A laboratory flask needs a closure that one hand can seat, twist free and lift out. It must seal while the full flask is turned upside down, when liquid presses on it with about 0.5 N.

It enters a ground borosilicate glass socket. Measured down from the mouth plane, the socket is 19.7 mm in diameter at 0 and 18.0 mm at 17 mm, a taper of 1:10. The taper ends about 18 mm down, where the socket opens into a wider space. The mouth edge is rounded to 0.7 mm, and the rim around it is 25 mm across.

The user pushes with about 8 N. Freeing it may take 100 N mm of twist, with wet fingers. 

It touches acids, acetone and bleach, is stored in place at 4 °C and is autoclaved separately at 121 °C. A glassworks will make 20,000 a year.

Stored cold, the plug has to shrink with its socket or the wedge goes slack, so it is the same borosilicate glass. It is pressed solid, then ground on the cone.

The cone copies the socket: 19.7 mm at the mouth plane, tapering 1:10. It runs just past the socket's 17 mm length before the tip is rounded, so that rounding takes nothing from the seal. With a half angle of 2.86° and ground glass rubbing at about 0.4, a push of 8 N leaves about 6 N of hold, well above the liquid's 0.5 N.

Above the cone come a 10.5 mm waist, a rounded collar about 14 mm across and the head. All are narrower than the mouth, so only the cones can stop the plug.

The head is an upright disc, 18 mm across and 6 mm thick. Its flat faces let wet fingers apply the twist without relying on friction round a knob. The mould parts in the disc's plane, which leaves no undercut. The disc's edges are rounded to 2.5 mm.

CAD program (CadQuery, mm):

```python
"""Stopper."""

import cadquery as cq

JOINT_R = 19.7 / 2
JOINT_L = 17
TAPER = 1 / 10  # on the diameter
RUN_OUT = 2  # rounded length past the small end
LEAD_IN = 0.7  # radius at the mouth and at the plug's shoulder
TIP_CROWN = 0.5
WAIST_R = 10.5 / 2
WAIST_Z = 3
WAIST_CURVE = 2
COLLAR_R = 8  # to the corner, before rounding
COLLAR_Z = 7
COLLAR_H = 4
COLLAR_CURVE = 1.2
STEM_W = 10.5
HEAD_R = 18 / 2
HEAD_Z = 18.5
HEAD_BLEND = 5
HEAD_T = 6
HEAD_EDGE = 2.5
ROOT_CURVE = 1


def cone_r(z):
    """Radius of the joint, z above its wide end."""
    return JOINT_R + z * TAPER / 2


def rounded(start, corners, end):
    """Straight lines from start to end through corners (r, z, radius)."""
    profile = cq.Sketch().polygon([start, *[(r, z) for r, z, _ in corners], end, start])
    for r, z, radius in corners:
        profile = profile.vertices(cq.selectors.NearestToPointSelector((r, z, 0))).fillet(radius).reset()
    return profile


def pennyhead():
    """The upright disc that finger and thumb pinch."""
    disc = (
        cq.Sketch()
        .push([(0, HEAD_Z)])
        .circle(HEAD_R)
        .reset()
        .push([(0, (COLLAR_Z + HEAD_Z) / 2)])
        .rect(STEM_W, HEAD_Z - COLLAR_Z)
        .reset()
        .clean()
        .vertices(cq.selectors.BoxSelector((-HEAD_R, COLLAR_Z + 0.1, -1), (HEAD_R, HEAD_Z - 1, 1)))
        .fillet(HEAD_BLEND)
        .reset()
    )
    return (
        cq.Workplane("XZ", origin=(0, HEAD_T / 2, 0))
        .placeSketch(disc)
        .extrude(HEAD_T)
        .faces("|Y")
        .edges()
        .filter(lambda e: e.Center().z > COLLAR_Z + 0.1)
        .fillet(HEAD_EDGE)
    )


stock = 0

head, tip_z = pennyhead(), -JOINT_L - RUN_OUT
collar_peak_z = COLLAR_Z + COLLAR_H / 2 * COLLAR_R / (COLLAR_R - WAIST_R)
side = rounded((0, tip_z - TIP_CROWN), [
    (cone_r(tip_z) + stock, tip_z, RUN_OUT),
    (JOINT_R + stock, 0, LEAD_IN),
    (WAIST_R, WAIST_Z, WAIST_CURVE),
    (WAIST_R, COLLAR_Z - COLLAR_H / 2, COLLAR_CURVE),
    (COLLAR_R, COLLAR_Z, COLLAR_CURVE),
], (0, collar_peak_z))

# the root is where the head meets the collar's upper cone
root = cq.selectors.BoxSelector(
    (-COLLAR_R, -COLLAR_R, COLLAR_Z + 1.5),
    (COLLAR_R, COLLAR_R, COLLAR_Z + COLLAR_H),
    boundingbox=True,
)
stopper = (
    cq.Workplane("XZ")
    .placeSketch(side)
    .revolve(360, (0, 0, 0), (0, 1, 0))
    .union(head)
    .edges(root)
    .fillet(ROOT_CURVE)
)

result = stopper
```
